The front wheels of a tracked robot sit outside a fork of two steel plates, on an axle that passes through both. When the axle nuts are tightened they squeeze the plates together. Something between the plates must take this force.

Requirements:

- The inner faces of the plates stand 62 mm apart and are welded at their far end, so they can spring in by a few tenths.
- The axle is 20 mm in diameter and is pushed through from one side after the piece is in place.
- The M16 nuts are tightened to 100 N m, which clamps with about 31 kN.
- The piece drops in between the plates by hand.
- Mud and water reach it.
- 240 a year.

The piece works in pure compression round an axle, so it is a plain tube. Precision steel tube in S235 needs only to be cut and faced at both ends on the lathe, then zinc-plated against the wet.

The length is 61.7 mm. That leaves 0.3 mm to slip it between the plates, and they close this gap elastically when the nuts are tightened.

A bore of 21 mm leaves 1 mm for the 20 mm axle, so it finds its way through without the spacer being lined up exactly. The outside is 28 mm. This gives a ring of 269 mm², and 31 kN presses on it with 115 MPa, about half of what the steel bears before it yields. The end faces are cut square and left without chamfers, so the whole ring carries.

CAD program (OpenSCAD, mm):

```openscad
// Fork spacer.

$fn = 96;

eps = 0.01;

FORK_U = 31;
SLIDE_W = 2 * FORK_U - 0.3;

// Spacers, stop sleeves and plain bushes.
module make_sleeve(d, bore, length) {
    difference() {
        cylinder(d = d, h = length);
        translate([0, 0, -eps])
            cylinder(d = bore, h = length + 2 * eps);
    }
}

make_sleeve(28, 21, SLIDE_W);
```
